- Holds a depth camera in the head of a truck's mast, looking forward and 15° down.
- Datum: the middle between two M4 threads in a flat tray, 50 mm to each side; forward and up count as plus.
- Camera: 124 wide, 120 g. Two M4 threads in each end face, at 9.4 forward, 29.5 up, and at 13.5 forward, 44.9 up.
- A hood covers it: 166 wide inside, 86 high, open in front at 30 forward.
- The lead leaves from the camera's back.
- Floor joints shake it; the aim must not drift.
- 200 a year.

The camera has its threads in its ends, so the natural holder is a U with the camera between two cheeks. I laser-cut it from 2 mm S235 and fold it twice; for 120 g that is ample, and the hood shields it.

Two screws a side fix the 15°. With one, the camera could nod on a rough floor.

Inside, the U is 126 wide, 1 mm more than the camera at each end. Powder coat and the fold's tolerance use some of that, and a thin washer at each screw fills the rest, so the cheeks aren't drawn in. Outside it is 130 wide and 54 high, well within the hood.

The base is 43 long and ends 23 forward, behind the hood's mouth. Towards the rear the cheeks slope down to a low foot, which leaves the camera's back open for its lead. The corners are round, and the piece is tumbled.

CAD program (CadQuery, mm):

```python
"""Camera bracket. Forward is -Y and up is Z; the datum between the tray's threads lies at (0, -198, 0). Right and left are as seen from the front."""

import cadquery as cq


def pair(x, y=0):
    return [(x, y), (-x, y)]


CLEAR = {3: 3.4, 4: 4.5, 5: 5.5, 6: 6.6, 8: 9, 10: 11, 12: 13.5}
MAST_W = 90
SLIP = 1  # play at each end of the camera; the coat and a washer, slipped in at each screw, take it up
CAMERA_Y, CAMERA_TILT, CAMERA_FOOT_Y, CAMERA_UP, CAMERA_W, BRACKET_T = -186, 15, -198, 42, 124, 2
BRACKET_SCREWS = pair(MAST_W / 2 + 5, CAMERA_FOOT_Y)

CAMERA_SEAT = cq.Location((0, CAMERA_Y, 0), (1, 0, 0), 90 + CAMERA_TILT) * cq.Location((0, CAMERA_UP, 0))  # the camera's back, above the tray
CAMERA_SCREWS = [(CAMERA_SEAT * cq.Location((0, y, 13))).toTuple()[0][1:] for y in (8, -8)]  # (y, z), the same on both sides

half, top = CAMERA_W / 2 + SLIP + BRACKET_T, CAMERA_UP + 12

# The folded sheet
channel = (
    cq.Workplane("XY", origin=(0, CAMERA_FOOT_Y, 0))
    .box(2 * half, 48, top, centered=(True, True, False))
    .edges("|Y and <Z")
    .fillet(2 * BRACKET_T)
    .faces("<Y or >Y or >Z")
    .shell(-BRACKET_T)
)

# Its outline from the side
side = (
    cq.Workplane("YZ")
    .polyline([
        (CAMERA_FOOT_Y + 20, -1),
        (CAMERA_FOOT_Y + 20, 14),
        (CAMERA_FOOT_Y, top),
        (CAMERA_FOOT_Y - 23, top),
        (CAMERA_FOOT_Y - 23, -1),
    ])
    .close()
    .extrude(half, both=True)
    .edges(cq.selectors.NearestToPointSelector((0, CAMERA_FOOT_Y + 20, 14)))
    .fillet(10)
    .edges("|X and >Z")
    .fillet(8)
)

foot_holes = cq.Workplane("XY").pushPoints(BRACKET_SCREWS).circle(CLEAR[4] / 2).extrude(BRACKET_T)
camera_holes = cq.Workplane("YZ").pushPoints(CAMERA_SCREWS).circle(CLEAR[4] / 2).extrude(half, both=True)

result = channel.intersect(side).cut(foot_holes).cut(camera_holes)
```
